A small gear motor lifts a mop in a floor robot, and this part holds it down in its seat. The gearbox is a block 12 wide, 10 high and 9 long. Its top is flush with two posts, one on each side, 21 mm apart and 6.4 across, cored for 2.9 mm screws. The line through the posts crosses the gearbox 5.5 mm behind its front face. Behind the gearbox the motor's can begins, which must not be pressed.

The cam on the shaft is about 11 mm ahead of that line and is pushed down with up to 5 N. When the cam runs against its stop, the motor twists in its seat with 0.25 N m. The place is dry, though mops work below. Two per robot: 200,000 a year.

Gearbox and posts end at one height, so a flat strip does the job: no step, no bend, and it fits either way round.

The twist sets the thickness. It lifts one edge of the gearbox with 250 / 12 = 21 N, 4.5 mm from the nearer screw. The strip then bends with 21 x 4.5 x 16.5 / 21 = 74 N mm. A section of 7 x 2 mm takes that at 16 MPa, well below what ABS bears.

The width of 7 mm, centred on the posts, reaches from 2 to 9 mm behind the gearbox's front. Any wider about the posts' line, it would press on the can.

The strip is 28 long with 3 mm corner radii, and its two 3.3 mm holes clear the screws. At 200,000 a year it is moulded, in a simple tool parted at one face.

The model, in build123d:

```python
"""Motor clamp."""

from build123d import *

DRAFT = 1
CLEAR = 3.3
EAR_T = 2
CLAMP_X = 10.5


def both(points):
    """The points and their mirror images on the other side."""
    return [(side * x, y) for side in (1, -1) for x, y in points]


def disc(d, *centres):
    with BuildSketch() as sketch:
        with Locations(*centres or [(0, 0)]):
            Circle(d / 2)
    return sketch.sketch


def slab(x0, x1, y0, y1, r=0, inset=0):
    with BuildSketch() as sketch:
        with Locations(((x0 + x1) / 2, (y0 + y1) / 2)):
            size = (abs(x1 - x0) - 2 * inset, abs(y1 - y0) - 2 * inset)
            RectangleRounded(*size, r - inset) if r > max(inset, 0) else Rectangle(*size)
    return sketch.sketch


def pad(sketch, z0, z1, draft=DRAFT, on=Plane.XY, mode=Mode.ADD):
    """Extrudes the sketch from z0, where it has its size, to z1, narrowing by the draft."""
    solids = []
    for face in sketch.faces():
        solid = extrude(face, amount=abs(z1 - z0), dir=(0, 0, 1), mode=Mode.PRIVATE).solid()
        if draft:
            solid = solid.draft([f for f in solid.faces() if abs(f.normal_at().Z) < 0.5], Plane.XY, draft)
        solids.append(on.offset(z0) * (solid if z1 > z0 else solid.mirror(Plane.XY)))
    if mode != Mode.PRIVATE:
        add(solids, mode=mode)
    return Part(solids)


def pocket(sketch, z0, z1, draft=DRAFT, on=Plane.XY):
    pad(sketch, z0, z1, draft, on, Mode.SUBTRACT)


def holes(d, centres, z0, z1, on=Plane.XY):
    pocket(disc(d, *centres), z0, z1, 0, on)


with BuildPart() as clamp:
    pad(slab(-CLAMP_X - 3.5, CLAMP_X + 3.5, -3.5, 3.5, 3), 0, EAR_T, 0)
    holes(CLEAR, both([(CLAMP_X, 0)]), 0, EAR_T)

result = clamp.part
```
